The lift cylinder of a 1,500 kg pallet truck stands in the frame, and this part is what it stands on. Heights are from the floor, x runs forward from the rear wall.

The cylinder's axis is at x = 98 mm, on the centreline. Its 24 mm spherical seat must rest 90 mm up. An M12 screw comes up the axis from below and only keeps the foot in place; the foot must be free to rock slightly. Push: 16 kN in each lift, 22 kN at the relief valve.

To each side is a frame web, with inner faces 330 mm apart. Below is a strip of base plate, x = 76 to 128, top at 50 mm, with a 26 mm hole on the axis. Stay between x = 70, where the lift's crank passes, and x = 128, where the drive unit turns. Indoor use. 200 a year.

This is a short beam with one heavy load in the middle. The 40 mm between base plate and seat sets its height, so only width and steel are left to choose.

Flat bar of 50 x 40 in S355, sawn to 330 mm, fills the gap between the webs and can be welded to them and to the base plate. As a beam on two supports it sees 22,000 × 330 / 4 = 1.8 kN m. The hole leaves (50 - 13.5) × 40² / 6 = 9,700 mm³, so the stress is 187 MPa at relief, with no help counted from the strip below. Mild steel would leave little margin there.

The single 13.5 mm hole gives the M12 screw room to tilt with the cylinder. It lies 22 mm from the rear edge, 3 mm off the bar's middle, so that the bar starts flush with the base strip at x = 76 and ends at 126, clear of the drive unit. Saw and drill are all it needs.

The part in FreeCAD (millimetres):

```python
"""Seat bar. The origin is the middle of its underside, 101 forward of the rear wall and 50 above the floor."""

import FreeCAD as App
import Part
from FreeCAD import Vector

CLEAR = {3: 3.4, 4: 4.5, 5: 5.5, 6: 6.6, 8: 9, 10: 11, 12: 13.5, 16: 17.5}  # ISO 273 clearance holes
WEB_IN = 165
WEB_HEEL = 76
RAM_X = 98
SEAT_SECTION = (50, 40)

bar = Part.makeBox(SEAT_SECTION[0], 2 * WEB_IN, SEAT_SECTION[1], Vector(-SEAT_SECTION[0] / 2, -WEB_IN, 0))
hole = Part.makeCylinder(
    CLEAR[12] / 2, SEAT_SECTION[1] + 2, Vector(RAM_X - WEB_HEEL - SEAT_SECTION[0] / 2, 0, -1)
)

result = bar.cut(hole)
Part.show(result)
```
